Please draw the disc that brakes a motor shaft when it is squeezed between two steel faces.

The faces are a fixed plate with a 35 mm bore and a sliding plate with a 31 mm bore, pressed together with 71 N. The fixed plate lies 3.7 mm from the magnet; the sliding plate is 2 mm thick and must have 0.2 mm of travel. The disc must hold 0.8 N m at a friction of 0.3, and run free at 3,480 rpm when released.

It rides on a steel hub, a square of 27 mm across flats with its corners turned to 30 mm, and must float along it. In assembly the hub enters from the fixed plate's side, unseen. Three posts stand round the disc, their inner sides at radius 23.25 mm. 1,500 are needed each year.

Thickness comes from the gap: 3.7 - 2 - 0.2 = 1.5 mm. The sheet is faced to that size, because any error goes straight into the magnet's air gap.

The torque needs a mean radius of 0.8 / (71 × 2 × 0.3) = 18.8 mm. A 45.6 mm disc gives 19 mm on the sliding plate and 20 mm on the fixed one, and stays 0.45 mm inside the posts. Pressure on the narrower face is 71 N / 670 mm² = 0.11 MPa.

Phenolic laminate is rigid enough to drive through its own square hole, so no metal carrier is needed. The hole is 27.2 mm across flats, which gives 0.1 mm a side to float. Its corners follow a 30.8 mm circle, so they clear the hub's. A 0.3 mm chamfer on the entry side helps the hub find the hole. The 0.3 of friction is still to be tested on this laminate.

The part in build123d (millimetres):

```python
"""Friction disc."""

from build123d import *

DISC_D, DISC_T, DISC_PLAY = 45.6, 1.5, 0.2
HUB_D = 30
HUB_FLATS = 27
DISC_LEAD = 0.3


def drive_square(play):
    """The brake hub's outline: a square with round corners."""
    with BuildSketch() as square:
        Rectangle(HUB_FLATS + play, HUB_FLATS + play, rotation=45)
        Circle(HUB_D / 2 + 2 * play, mode=Mode.INTERSECT)
    return square.sketch


with BuildPart() as disc:
    with BuildSketch():
        Circle(DISC_D / 2)
        add(drive_square(DISC_PLAY), mode=Mode.SUBTRACT)
    extrude(amount=DISC_T)
    chamfer(disc.faces().sort_by(Axis.Z)[0].inner_wires()[0].edges(), DISC_LEAD)

result = disc.part
```
